A tool changer's body is screwed to an adapter plate on the robot. A spigot centres it, and this pin fixes its angle, so that a replacement unit comes back to the same position. Heights count from the plate's face under the cover, which lies 6.5 mm below the plate's rim.

- Below: a hole of 8.00 mm in the aluminium plate, 10 mm deep. The pin stays in the plate for good.
- Above: a cover 4 mm thick, screwed to the body, with a 10.8 mm hole.
- Beyond it: a 10.00 mm hole in the aluminium body, from 4 to 14.6 mm. The body comes on and off by hand, and is often offered up overhead.
- Six M8 screws clamp the joint and carry the working loads.
- Oil and dust around it.
- 500 a year.

The two holes differ in size, so the pin is stepped, and the step is useful: it sits on the plate's face and sets how far the pin is pressed in.

The lower end is 8.03 mm, 8 mm long, a press fit that stops short of the hole's floor. The upper end is 9.96 mm, which gives the body 0.04 mm to slip on by hand. It rises 14 mm: 4 through the cover and 10 into the body, with 0.6 mm left at the end so that it never holds the joint open.

Both ends have 0.8 mm chamfers to find their holes.

Repeated fitting would wear a soft pin, and oil and dust call for stainless. It is 420, turned on the bar and hardened, with both diameters ground.

The model, in CadQuery:

```python
"""Stepped pin."""

import cadquery as cq

LEAD_IN = 0.8
STEP_BIG_D, STEP_BIG_LENGTH = 10, 14
STEP_SMALL_D, STEP_SMALL_LENGTH = 8, 8
STEP_PLAY, STEP_PRESS = 0.04, 0.03  # it slips into the body, and is pressed into the plate

result = (
    cq.Workplane("XY")
    .circle((STEP_BIG_D - STEP_PLAY) / 2)
    .extrude(STEP_BIG_LENGTH)
    .faces(">Z")
    .chamfer(LEAD_IN)
    .union(
        cq.Workplane("XY")
        .circle((STEP_SMALL_D + STEP_PRESS) / 2)
        .extrude(-STEP_SMALL_LENGTH)
        .faces("<Z")
        .chamfer(LEAD_IN)
    )
)
```
